The round head of a ball launcher rolls about its outlet. Two half shells cover it; this one is the left, seen from in front. Datum O: on the roll axis, straight above the tilt axis; "ahead" counts from O.

- The right half meets it at the middle plane. Its four screw bosses reach 12 mm past that plane, with recesses 6.4 mm wide and 1.5 mm deep for location. They stand 85 mm above and below the axis at 100 mm ahead, and 87 mm at 128 mm; screws are 2.9 mm.
- A steel bracket, outer face 18 mm from the plane, has two 4.2 mm holes, 76 mm below the axis, 118 and 140 mm ahead. Use them to steady the shell.
- A 35 mm motor, 46 mm below the axis and 138 mm ahead, reaches 58 mm out.
- A fixed neck ends 63 mm ahead.
- A face ring, 137.2 mm across with a 1.4 mm rim, is held between the shells, its back 186.3 mm ahead. Two tabs at the seam, 5 mm wide, key it; they reach 71 mm above and below the axis. In front of the rim it is cut flat 63.4 mm above and below. The launcher's muzzle keeps it from sliding back.
- Stay within 102 mm of the axis. Stray balls hit it.
- 4,000 a year.

The head rolls close to its neighbours, so the outside is a body of revolution that keeps its outline at every angle. It is 98 mm in radius at its widest, 122 mm ahead, and starts 64.5 mm ahead, 1.5 mm clear of the neck.

The motor's outer corner lies √(58² + 63.5²) = 86 mm from the axis. With a 2.5 mm wall the inside there is about 94 mm, which leaves 8 mm. ABS at that thickness should bear stray balls, and the half shell leaves its mould toward the seam.

Four bosses end 12 mm short of the middle plane and meet those of the right half. Each has a spigot 6.2 mm wide and 1.5 mm high that enters the recess, and a cored hole for the screw.

Two posts, stiffened by crossed ribs, stand on the bracket, and 4 mm pegs on them enter its holes. They locate this side without screws that would show.

In front, a rebate of 68.8 mm radius takes the ring's rim, with slots for its tabs, and a lip 0.2 mm ahead of the rim keeps the ring in. The rebate is open behind; there the muzzle holds the ring.

The part in build123d (millimetres):

```python
"""Head shell left. The origin is O; Z runs ahead along the roll axis, and Y is up. The half is drawn toward +X, then mirrored to -X."""

import functools
import math
from build123d import *

WALL = 2.5  # mouldings
DRAFT = 1
STEEL = 2
PILOT = {2.2: 1.7, 2.9: 2.3, 3.5: 2.8}  # thread-forming screws: cored hole
CLEAR = {2.2: 2.5, 2.9: 3.2, 3: 3.4, 3.5: 3.9, 4: 4.5}
BOSS = {2.2: 5, 2.9: 6.2, 3.5: 7.2}
WELL_D, WELL_BOSS_D, SEAM_STEP = 6.4, 9.6, 12  # a sunk screw head, and the boss round it; that reaches past the seam, so that the other half's boss is cored to its root
SEAM_FLOOR = 4.5 - SEAM_STEP
CLINCH = {3: (4.2, 6.3, 1.5), 4: (5.4, 7.9, 2)}  # clinch nuts: hole, body and height
HEAD_R, HEAD_AT, HEAD_NOSE, HEAD_TAIL = 98, 122, 105, 100  # radius, its place, and the half axes of its front and back
HEAD_BACK, HEAD_RIM, HEAD_FACE = 64.5, 188, 191
FACE_R = 66
FACE_T = 2.5
FACE_AT, FACE_TAB = 186.3, (5, 71)  # two tabs key the ring between the shells
FACE_FLAT = 63.6
HEAD_SEAM_SCREWS = [(s * up, ahead) for s in (-1, 1) for up, ahead in ((85, 100), (87, 128))]
HEAD_BRACKET_SCREWS = [(76, 118), (76, 140)]
WHEEL_BRACKET_X = 16
X, Y, Z = Vector(1, 0, 0), Vector(0, 1, 0), Vector(0, 0, 1)


def lean(length, angle=DRAFT):
    return length * math.tan(math.radians(angle))


def peg(at, way, d, length, draft=0):
    """A round body, d across at its foot, that narrows by the draft."""
    plane = Plane(at, z_dir=way)
    return Solid.make_cone(d / 2, d / 2 - lean(length, draft), length, plane) if draft else Solid.make_cylinder(d / 2, length, plane)


def cut(*tools):
    add(list(tools), mode=Mode.SUBTRACT)


def boss(top, way, length, screw):
    """A screw boss from its free end down to its root."""
    return peg(top, way, BOSS[screw], length, -0.6)


def pilot(top, way, depth, screw):
    return peg(top, way, PILOT[screw], depth, 0.55)


def flat(points, plane=Plane.XY):
    return Face(Wire.make_polygon([plane.from_local_coords(p) for p in points]))


def turned(points):
    """The outline (r, z) revolved about Z."""
    return Solid.revolve(flat(points, Plane.XZ), 360, Axis.Z)


def wedge(plane, low, high, height):
    """A body between two outlines, height apart."""
    return Solid.make_loft([flat(low, plane).outer_wire(), flat(high, plane.offset(height)).outer_wire()], True)


def span(x0, x1, y0, y1, z0, z1):
    return Solid.make_box(x1 - x0, y1 - y0, z1 - z0, Plane((x0, y0, z0)))


def rib(a, b, way, height, root=1.6, draft=0.6):
    """A rib whose root runs from a to b."""
    a, b = Vector(a), Vector(b)
    along, across = (b - a).normalized(), (b - a).cross(way).normalized()
    levels = [[p + way * h + along * (k * e) + across * (s * (root / 2 - e)) for p, k, s in ((a, 1, -1), (b, -1, -1), (b, -1, 1), (a, 1, 1))] for h, e in ((0, 0), (height, lean(height, draft)))]
    return Solid.make_loft([Wire.make_polygon(level) for level in levels], True)


def right_of(x):
    return span(x, 400, -400, 400, -400, 700)


def wells(spots, floor, reach=110):
    """The sunk holes of screws that go in from +X."""
    return [peg((floor, a, b), X, WELL_D, reach, -0.6) for a, b in spots]


def seam_bosses(spots, side, inside, reach=70):
    """The right half takes a sunk screw; the left one its thread, in a spigot that locates the halves."""
    for a, b in spots:
        if side > 0:
            add(peg((-SEAM_STEP, a, b), X, WELL_BOSS_D - 0.2, SEAM_STEP + reach, -0.6) - (span(0, reach + 1, a - 8, a + 8, b - 8, b + 8) - inside))
            cut(peg((-SEAM_STEP, a, b), X, BOSS[2.9] + 0.2, 1.5), peg((-SEAM_STEP, a, b), X, CLEAR[2.9], 5), *wells([(a, b)], SEAM_FLOOR))
        else:
            add([boss((SEAM_STEP, a, b), X, reach, 2.9) & inside, peg((SEAM_STEP, a, b), -X, BOSS[2.9], 1.5)])
            deep = max(v.X for v in (peg((0, a, b), X, PILOT[2.9], reach) & inside).vertices())
            cut(pilot((SEAM_STEP - 1.5, a, b), X, min(deep - SEAM_STEP - 4, 22), 2.9))


def head_radius(ahead, wall=0):
    return (HEAD_R - wall) * math.sqrt(1 - ((ahead - HEAD_AT) / ((HEAD_NOSE if ahead > HEAD_AT else HEAD_TAIL) - wall)) ** 2)


@functools.cache
def head_body(wall):
    back, rim = HEAD_BACK - wall, HEAD_RIM - wall * 0.9
    stations = [back, 80, 100, HEAD_AT, 145, 168, rim]
    with BuildPart() as body:
        with BuildSketch(Plane.XZ):
            with BuildLine():
                skin = Spline(*[(head_radius(s, wall), s) for s in stations])
                Polyline(skin @ 1, (FACE_R - 4, HEAD_FACE + 1 - wall * 1.1), (0, HEAD_FACE + 1 - wall * 1.1), (0, back + 2 * (not wall) * -1), skin @ 0)
            make_face()
        revolve(axis=Axis.Z)
    return body.part.rotate(Axis.Z, 180)


def face_flats(z, grow):
    """What the rim covers of the face ring above and below; the edges have the shells' draft."""
    edge = FACE_FLAT - grow
    return [wedge(Plane.XY.offset(z), *[[(x, s * y) for x, y in ((-30, edge - 0.3), (0, edge + 0.2), (30, edge - 0.3), (30, 80), (-30, 80))]] * 2, 30) for s in (-1, 1)]


side = -1

with BuildPart() as shell:
    add(head_body(0))
    cut(head_body(WALL))
    add(turned([(FACE_FLAT - 1, FACE_AT), (FACE_R, FACE_AT), (FACE_R + 20, FACE_AT - 1), (FACE_R + 20, HEAD_FACE), (FACE_FLAT - 1, HEAD_FACE)]).rotate(Axis.Z, 180) & head_body(WALL / 2))
    cut(peg((0, 0, FACE_AT - 10), Z, 2 * FACE_R, 30) - face_flats(FACE_AT, 0), peg((0, 0, FACE_AT - 3), Z, 2 * FACE_R + 5.6, FACE_T + 2.1))  # the face ring lies in this rebate
    cut(span(-1, FACE_TAB[0] / 2 + 0.1, -FACE_TAB[1] - 0.2, FACE_TAB[1] + 0.2, FACE_AT - 3, FACE_AT + FACE_T - 0.9))
    add(right_of(0), mode=Mode.INTERSECT)
    seam_bosses(HEAD_SEAM_SCREWS, side, head_body(WALL / 2))
    if side > 0:
        for up, ahead in HEAD_BRACKET_SCREWS:
            add(peg((WHEEL_BRACKET_X + STEEL, up, ahead), X, WELL_BOSS_D, 60, -0.6) & head_body(WALL / 2))
            cut(peg((WHEEL_BRACKET_X, up, ahead), X, CLEAR[3], 10))
        cut(*wells(HEAD_BRACKET_SCREWS, WHEEL_BRACKET_X + STEEL + 3))
    else:
        for up, ahead in HEAD_BRACKET_SCREWS:  # two pegs on crossed ribs stand in the lower wheel's bracket
            foot, high = Vector(WHEEL_BRACKET_X + STEEL, -up, ahead), 50
            post = [peg(foot, X, CLINCH[3][0] - 0.2, high, -0.55), *[rib(foot + X * high - way * 6, foot + X * high + way * 6, -X, high, 2.3, 0.55) for way in (Y, Z)]]
            add([*[body & head_body(WALL / 2) for body in post], peg(foot, -X, CLINCH[3][0] - 0.2, STEEL + 1, 2)])
        mirror(about=Plane.YZ, mode=Mode.REPLACE)

result = shell.part
```
